A robot's base joint needs a hard end stop just past ±170°. The stop is fixed to the base; a lug on the turning shoulder runs into it from either side.

Take the joint's axis as origin, x forward, heights from the floor, in mm. The base offers a flat pad at z = 189, 60 wide and reaching back to x = −148, with two M10 threads at (−133, ±15). The shoulder's disc, 107 in radius, turns from z = 190 to about 202. At zero its lug points along +x, is 18 wide and reaches a radius of 116 at its flanks and 117.3 at its middle. A urethane pad, 10 × 10 × 2.5, is glued to each side of the stop where the lug meets it.

The drive can push with 127 N m. The controller brakes before the stop, which has to bear that push and a slow overrun, not a run-in at full speed. The stop has to be changeable with the joint in place. It stands in the open and gets wet. Quantity: 1,500 a year.

The lug must pass the block's body but meet its nose. The nose therefore ends at x = −108.5, 1.5 mm from the disc, and the body begins at −119.5, 2.2 mm beyond the lug's tip.

The nose is 11 mm wide. With a pad on each side it measures 16, and the 18 mm lug meets it at about 171°.

At a radius of 112 mm the drive pushes with 127 / 0.112 = 1.13 kN. At the nose's root, 7.5 mm away, that is 8.5 N m on a section of 12 × 11² / 6 = 242 mm³, or 35 MPa. S355 carries this easily.

One flat outline does the whole job, so the block is laser cut from 12 mm plate. It is zinc plated, 12 µm thick, and passivated, because blackening alone rusts in the wet. Zinc wouldn't hold on the oxide that the laser leaves on the edges, so the block is blasted first. Its side faces are high enough for the 10 mm pads. The body is 58 mm wide, and two 11 mm holes take M10 screws from above, so it comes off without touching the joint.

The part in build123d (millimetres):

```python
"""Stop block, of S355, zinc plated and passivated. x and y count from the joint's axis; z = 0 is its underside, which lies on the base's pad, 189 above the floor."""

import math
from build123d import *

CLEAR = {3: 3.4, 4: 4.5, 5: 5.5, 6: 6.6, 10: 11}


def both(spots):
    """Spots and their images across the first axis."""
    return [(a, s * b) for a, b in spots for s in (1, -1)[:1 + bool(b)]]


STOP_NOSE, STOP_BODY, STOP_T = (-108.5, 5.5), (-119.5, -147, 29), 12  # the block that the shoulder's lug meets: its nose's tip and half width; its ends and half width
STOP_SCREWS = both([(-133, 15)])


def wrap(circles, inset=0.0):
    """The arcs (start, middle, end) of an outline; straight tangents join them."""
    circles = [(x, y, r - inset) for x, y, r in circles]
    leave = [math.atan2(b[1] - a[1], b[0] - a[0]) - math.acos((a[2] - b[2]) / math.dist(a[:2], b[:2])) for a, b in zip(circles, circles[1:] + circles[:1])]
    arcs = []
    for (x, y, r), first, last in zip(circles, leave[-1:] + leave, leave):
        turn = (last - first) % math.tau - (math.tau if r < 0 else 0)
        arcs.append([(x + r * math.cos(first + turn * t), y + r * math.sin(first + turn * t)) for t in (0, 0.5, 1)])
    return arcs


def outline(circles, inset=0.0):
    arcs = wrap(circles, inset)
    edges = [e for arc, then in zip(arcs, arcs[1:] + arcs[:1]) for e in (Edge.make_three_point_arc(*arc), Edge.make_line(arc[2], then[0]))]
    return Face(Wire(edges))


def flat(circles, thick, holes, windows=()):
    """A plate with holes, given as (spots, diameter), and other openings."""
    with BuildPart() as plate:
        with BuildSketch():
            add(outline(circles))
            for spots, d in holes:
                with Locations(spots):
                    Circle(d / 2, mode=Mode.SUBTRACT)
            for window in windows:
                add(outline(window), mode=Mode.SUBTRACT)
        extrude(amount=thick)
    return plate.part


(tip, nose), (front, back, half) = STOP_NOSE, STOP_BODY
left = [(tip - 1, nose - 1, 1), (front + 1, nose + 1, -1), (front - 5, half - 5, 5), (back + 5, half - 5, 5)]

result = flat(left + [(x, -y, r) for x, y, r in left[::-1]], STOP_T, [(STOP_SCREWS, CLEAR[10])])
```
